- Purpose: hold the motor that raises and lowers a small gripper arm, and stop the arm at the top of its travel.
- Datum: lead screw's axis for x, front face of the upright bulkhead for y (forward positive), arm carriage's highest position for z = 0.
- Motor: NEMA 17, 42 mm square, standing above the part with its screw pointing down, axis at y = 21.5. Pilot 22 mm; M3 threads 5 mm deep at 31 x 31 mm.
- Bulkhead: 6 mm aluminium, the only support.
- Carriage: its top, x = 14 to 47 and y = 10 to 32, must meet the part at z = 0.
- Guide block: rises past z = 0 beside the part, from x = 24 on.
- Load: pressing the arm down pushes the motor up with 60 N.
- Indoors at 18 to 40 °C, under a cover that is not sealed.
- 500 a year.

With 60 N at 21.5 mm from its only support, the shelf is a short bracket, and the joint matters more than the plate. A milled block of 6061-T6, 44 x 43 x 8 mm, gives that joint a square edge.

- **Joint:** two M3 screws pass through the bulkhead into the shelf's rear edge, 18 mm apart. The load tips the shelf about its upper edge, 4 mm from the screws: 60 x 21.5 / 4 = 320 N, or 160 N each. The 8 mm thickness provides that lever and enough metal round the threads.
- **Motor:** a 22.4 mm hole takes the pilot. Four countersunk M3x12 screws from below leave 4 mm for the motor's 5 mm threads.
- **Width:** 44 mm covers the motor and ends 2 mm short of the guide block. It still overlaps the carriage by 8 mm, so the underside is the arm's upper stop and needs no extra part.

The part in CadQuery (millimetres):

```python
"""Motor shelf, in the machine's coordinates: the brief's zero is at (-34, 18, 287), and its forward is -Y."""

import cadquery as cq

PLATE_T = 6
FRONT_Y = 24
POST_T = 8
TOWER_Y = FRONT_Y - PLATE_T
ARM_SCREW = (-34, -3.5)
SHELF_Z = 287

x, y = ARM_SCREW
result = (
    cq.Workplane("XY", origin=(x, y, SHELF_Z))
    .rect(44, 2 * (TOWER_Y - y))
    .circle(11.2)  # NEMA 17
    .extrude(POST_T)
    # arm motor: countersunk screws M3x12
    .faces("<Z")
    .workplane(origin=(x, y, SHELF_Z))
    .rarray(31, 31, 2, 2)
    .cskHole(3.4, 6.8, 90)
    # shelf: tapped holes that end 2 past the tips of the M3x12 screws
    .faces(">Y")
    .workplane(origin=(x, TOWER_Y, SHELF_Z + POST_T / 2))
    .pushPoints([(-9, 0), (9, 0)])
    .hole(3, 12 + 2 - PLATE_T)
)
```
